This conductor carries up to 355 A rms from a cooled copper foil inside a power module up to an M6 bar connection, and a 100 N upward pull on the bar must not reach its joint with the foil. Measured from the screw's axis and the heat sink's face, the foil lies 4.08 mm up and is free from 3 mm on the chip side to 6.5 mm on the other; the bar's seat is 29.5 mm up, over a loose nut with an 8.9 mm bearing face. Later a housing is lowered over the part, with a 13.5 × 1.5 mm slot 6.3 mm from the axis on the side away from the chip and 18 mm of free width below 21 mm, then gel is poured to 15 mm and epoxy to 18.5 mm, which heating shifts by some 0.05 mm against the foil; 100,000 are needed a year.

Bar pull and thermal movement both have to end before the soldered foot. The part is stamped from 1.2 mm copper in a progressive die and nickel plated. Its 13 mm width passes the slot and gives 355 / 15.6 = 23 A/mm², which is high, but the path is short and ends on cooled foil and a bar.

- **Loop:** a straight 11 mm leg would have to stretch 0.05 / 11 = 0.5 %, past yield. This one runs 8.1 mm out and back in the gel, and bends instead.
- **Grip:** the epoxy holds 2 × (13 + 1.2) × 3.5 = 99 mm², so 100 N makes 1 MPa. Two ears, 1.5 mm proud, key it.
- **Lug:** it stays upright until the epoxy has set, then folds over the nut and traps it. The riser's back is 6.9 mm from the axis, so the lug is flat to 4.7 mm and the nut's 4.45 mm face radius clears the bend.
- **Hole:** 7.8 × 6.8 mm, longer along the strip to absorb scatter in the fold.

The model, in OpenSCAD:

```openscad
// End terminal.

$fn = 96;

HEIGHT = 29.5;
LUG_W = 13;
LUG_T = 1.2;
LUG_TIP = 6.8;
LUG_CORNER = 1.5;
LUG_HOLE_L = 7.8;
LUG_HOLE_W = 6.8;
END_REACH = 6.9;
BEND_R = 1;  // inside all bends of strip
LOOP_H = 4.5;  // the leg loops out and back in the gel, and gives to the housing's growth (3 kN/mm)
END_LOOP = 8.1;
END_FOOT = 7.8;
STEP_R = 0.6;
// two ears key each riser into the epoxy cap
EAR_SPAN = 16;
EAR_H = 2;
EAR_Z = 15.5;
BASE_T = 3;
BOW = 0.1;
BASE_Z = BASE_T + BOW;  // top of the module's bowed baseplate at its own fixing screws, above the heat sink's face
TILE_T = 0.38;
FOIL_T = 0.3;
FOIL_Z = BASE_Z + FOIL_T + TILE_T;
STACK_Z = FOIL_Z + FOIL_T;

function unit(v) = v / norm(v);
function left(v) = [-v.y, v.x];

// Points of a square bend at corner p, on the line that runs `side` to the left of the centre line.
function bend(before, p, after, radius, side) =
    let (
        a = unit(before - p),
        b = unit(after - p),
        centre = p + radius * (a + b),
        r = radius - sign(cross(-a, b)) * side,
        steps = ceil($fn / 4)
    )
    [for (i = [0 : steps]) let (t = 90 * i / steps) centre - r * (b * cos(t) + a * sin(t))];

// One edge of the strip, from end to end.
function edge(path, radius, side) =
    let (n = len(path) - 1)
    [
        path[0] + side * left(unit(path[1] - path[0])),
        for (i = [1 : n - 1]) each bend(path[i - 1], path[i], path[i + 1], radius, side),
        path[n] + side * left(unit(path[n] - path[n - 1]))
    ];

function reversed(points) = [for (i = [len(points) - 1 : -1 : 0]) points[i]];

// Strip bent along a centre line of (x, z) corners.
module strip(path, thickness, width, radius = BEND_R) {
    r = radius + thickness / 2;
    rotate([90, 0, 0])
        linear_extrude(width, center = true)
            polygon(concat(
                edge(path, r, thickness / 2),
                reversed(edge(path, r, -thickness / 2))
            ));
}

// Foot, back, arm, riser and lug. The lug stands upright until the cap has set.
function terminal_path(reach, loop, foot, seat, folded) =
    let (
        x = reach - LUG_T / 2,
        low = seat + LUG_T / 2,
        top = HEIGHT - LUG_T / 2,
        leg = [[x - loop + foot, low], [x - loop, low], [x - loop, low + LOOP_H], [x, low + LOOP_H]]
    )
    folded
        ? concat(leg, [[x, top], [-LUG_TIP, top]])
        : concat(leg, [[x, top + x + LUG_TIP - (2 - PI / 2) * (BEND_R + LUG_T / 2)]]);

module ears() {
    offset(r = -STEP_R) offset(delta = STEP_R) {
        square([LUG_W, 2 * EAR_H], center = true);
        offset(r = STEP_R) offset(delta = -STEP_R)
            square([EAR_SPAN, EAR_H], center = true);
    }
}

// Hole and corners of the lug, with its tip at the origin and the lug along +x.
module lug_cuts() {
    linear_extrude(2 * LUG_T, center = true) {
        translate([LUG_TIP, 0])
            hull()
                for (s = [-1, 1])
                    translate([s * (LUG_HOLE_L - LUG_HOLE_W) / 2, 0])
                        circle(d = LUG_HOLE_W);
        for (s = [-1, 1])
            translate([0, s * LUG_W / 2])
                circle(LUG_CORNER, $fn = 4);
    }
}

folded = true;
path = terminal_path(END_REACH, END_LOOP, END_FOOT, STACK_Z, folded);
tip = path[len(path) - 1];

difference() {
    union() {
        strip(path, LUG_T, LUG_W);
        translate([END_REACH - LUG_T / 2, 0, EAR_Z])
            rotate([90, 0, 90])
                linear_extrude(LUG_T, center = true)
                    ears();
    }
    translate([tip.x, 0, tip.y])
        rotate([0, folded ? 0 : 90, 0])
            lug_cuts();
}
```
